When a puffing cannon's mouth points down, a pedal-driven peg must push this lever to lift the latch. Take axes from the latch shaft, x forward and y up along the barrel's own directions, in mm.

- The lever is fixed to a hub 45 across.
- At rest it leans on the front edge of a plate at x = 135, between y = -76 and -100.
- The peg, 25 across, rests at (181, -239) and moves forward to (245, -215). It must turn the lever forward and up, by 17° at most.
- The shot kicks the mouth up by as much as 5.6° and drives the barrel back from the peg by as much as 25 mm, while the peg is still forward. As the mouth drops back, the lever must ride over the peg and not jam on it.
- A landing pad lies below: its face passes (222, -294) and rises 10° forward.

A stamped pedal puts about 1 kN on the peg. Hot, steamy surroundings; 100 a year.

The lever has to reach round the resting peg and meet it from the front. A flat plate can take that cranked shape, so I laser-cut it from 12 mm S355 and paint it after it is welded to its hub.

From a 64 mm round root, with a 45.2 mm hole for the hub, the arm runs forward to a flat at x = 135.2, which rests on the plate's edge. It then slants down in front of the peg to (222, -242), about 21 mm clear of it at rest and 52 mm above the pad.

The end turns forward in a toe with a sole 45 mm long. When the mouth drops back, the sole lands on the peg and the lever slides up over it. With the barrel still 25 mm back, the peg meets the sole only about 4 mm from its front end, so the toe must not be shortened. Without the toe, the arm's end could come down behind the peg and jam.

The neck beside the flat, 20 mm wide, is stressed hardest. A stamped pedal bends it with 1 kN x 163 mm, or 163,000 / 800 = 204 MPa, under the yield of 355.

The part in OpenSCAD (millimetres):

```openscad
// Latch lever.

$fn = 96;

FIT = 0.2;
CHEEK_X = 775;
CHEEK_W = 160;
LATCH_X = 800;
LATCH_HUB_D = 45;
ARM_T = 12;
LEVER_ROOT_R = 32;
LEVER_REST = CHEEK_X + CHEEK_W + FIT - LATCH_X;
LEVER_TOE = [[266, -231], [263, -219], [232, -223]]; // rides up on the pressed trip peg when the mouth swings back from the shot's kick
LEVER_EDGE = concat(
    [[LEVER_REST, -76], [LEVER_REST, -100], [222, -242]],
    LEVER_TOE,
    [[158, -92], [150, -40]]
);
LEVER_FILLET_R = 4;

function polar(r, angle) = [r * cos(angle), r * sin(angle)];

function unit(v) = v / norm(v);

// Arc of radius r that rounds the corner b between a and c
function fillet(a, b, c, r) =
    let (
        u = unit(a - b),
        v = unit(c - b),
        half = acos(u * v) / 2,
        centre = b + unit(u + v) * r / sin(half),
        start = b + u * r / tan(half) - centre,
        from = atan2(start[1], start[0]),
        side = v[0] * u[1] - v[1] * u[0] > 0 ? 1 : -1,
        sweep = side * (180 - 2 * half),
        steps = ceil(abs(sweep) * $fn / 360)
    )
    [for (i = [0:steps]) centre + polar(r, from + sweep * i / steps)];

module lever() {
    corners = concat(
        [polar(LEVER_ROOT_R, -110)],
        LEVER_EDGE,
        [polar(LEVER_ROOT_R, 65)]
    );
    last = len(corners) - 1;

    polygon(concat(
        [corners[0]],
        [for (i = [1:last - 1])
            each fillet(corners[i - 1], corners[i], corners[i + 1], LEVER_FILLET_R)],
        [corners[last]]
    ));
}

linear_extrude(height = ARM_T, center = true)
    difference() {
        union() {
            lever();
            circle(r = LEVER_ROOT_R);
        }
        circle(d = LATCH_HUB_D + FIT);
    }
```
